- Steadies the free ends of four capacitor cans in the air duct of a motor drive, and insulates them from an earthed steel plate.
- Datum: the plate's face, and the first can's axis. The cans are 35 mm in diameter, with axes at 0, 37, 77.5 and 114.5 mm along one line. Their ends stand 9 mm off the plate.
- Each can weighs 105 g and hangs sideways from two solder pins, so about 1 N rests on them all the time, plus transport shocks.
- The cans are live, up to about 710 V. A vent in each end must be free to burst open.
- The plate is 1.2 mm thick, may be pierced, and has 2.8 mm free behind it. It is fitted last, blind, over all four cans.
- Room across: 20 mm to either side of the cans' line, but 18 mm on one side at 18.5, 57.5 and 96 mm, where ribs stand.
- Air to 50 °C; 40,000 a year.

The plate goes on blind over four cans whose places vary a little, so the part has to give. I mould it in silicone, which also insulates and stands the warmth.

Four cups of 34.6 mm grip the 35 mm cans by their last 6 mm. Each mouth opens to 37 mm, so the cans find their way in. Walls are 2 mm, and between the cups the body narrows to 32 mm, clear of the ribs.

A floor of 1.5 mm covers the plate. It lies 7.5 mm below the cans' ends, and a channel 12 mm wide runs through all four cups, so a vent can open and blow off along it.

Six pegs of 5.4 mm squeeze into 5 mm holes in the plate and hold the cradle during assembly. They end 1 mm behind the plate, well short of the wall. The mould parts at the sole, and the outer walls have draft.

The model, in FreeCAD:

```python
"""Capacitor cradle. It grips the far end of each can and insulates it from the back plate; a channel keeps the cans' vents free.

z = 0 is the wall behind the plate. The plate's face lies at z = 4, and the first can's axis at x = 52, y = 60.5; the other cans follow along +Y."""

import math
import FreeCAD as App
import Part
from FreeCAD import Vector


def span(middle, size):
    return (middle - size / 2, middle + size / 2)


DRAFT = 0.5
DEEP_DRAFT = 1
ROOT_R = 0.8
PLATE_RIB_YS = (24, 79, 118, 156.5)
PLATE_Z = (2.8, 4)
CAN = 35
CAN_X = 52
CANS = [(CAN_X, y) for pair in (79, 156.5) for y in span(pair, 37)]  # each pair shares a potential
CRADLE_TOP, CRADLE_FLOOR, CRADLE_WALL, CRADLE_GRIP, CRADLE_WAIST, CAN_VENT = 21, 1.5, 2, 0.4, 32, 12
CRADLE_PEG, CRADLE_PEGS = 5, [(CAN_X + side * 12, y) for side in (-1, 1) for y in PLATE_RIB_YS[1:]]
ALL = (-300, 300)
UP = Vector(0, 0, 1)


def bar(width, ys, start, end, lean):
    """A bar along Y, centred on the cans; its long sides draw in by lean degrees from start to end."""
    low = span(CAN_X, width)
    high = span(CAN_X, width - 2 * (end - start) * math.tan(math.radians(lean)))
    corners = [(low[0], start), (low[1], start), (high[1], end), (high[0], end), (low[0], start)]
    profile = Part.Face(Part.makePolygon([Vector(x, ys[0], z) for x, z in corners]))
    return profile.extrude(Vector(0, ys[1] - ys[0], 0))


def round_end(solid, z, radius):
    """Rounds the edge that lies at height z."""
    return solid.makeFillet(radius, [e for e in solid.Edges if abs(e.CenterOfMass.z - z) < 1e-6])


sole, bore = PLATE_Z[1], (CAN - CRADLE_GRIP) / 2
floor = sole + CRADLE_FLOOR

# Drafted body: a cup around each can, joined by the waist
height = CRADLE_TOP - sole
cup_r = CAN / 2 + CRADLE_WALL
cups = []
for x, y in CANS:
    cup = Part.makeCone(cup_r, cup_r - height * math.tan(math.radians(DRAFT)), height, Vector(x, y, sole))
    # Keep the cone's seam inside the waist
    cup.rotate(Vector(x, y, 0), UP, -90 if (x, y) == CANS[-1] else 90)
    cups.append(cup)
waist = bar(CRADLE_WAIST, (CANS[0][1], CANS[-1][1]), sole, CRADLE_TOP, DRAFT)
part = waist.multiFuse(cups).removeSplitter()

# The vent channel goes first, as the mouths of neighbouring bores touch within it
part = part.cut(bar(CAN_VENT, ALL, floor, CRADLE_TOP, -DEEP_DRAFT))

# Bores with a rounded root and a flared mouth
grip = Part.makeCone(bore - 0.15, bore, CRADLE_TOP - 2 - floor, Vector(0, 0, floor))
mouth = Part.makeCone(bore, bore + 1.2, 2, Vector(0, 0, CRADLE_TOP - 2))
socket = round_end(grip, floor, 1).fuse(mouth)
socket.rotate(Vector(0, 0, 0), UP, 90)  # seam in the vent channel
for x, y in CANS:
    part = part.cut(socket.translated(Vector(x, y, 0)))

# Pegs
peg_end = PLATE_Z[0] - 1
peg = Part.makeCylinder((CRADLE_PEG + CRADLE_GRIP) / 2, sole - peg_end, Vector(0, 0, peg_end))
peg = round_end(peg, peg_end, ROOT_R)
part = part.multiFuse([peg.translated(Vector(x, y, 0)) for x, y in CRADLE_PEGS])

result = part.removeSplitter()
Part.show(result)
```
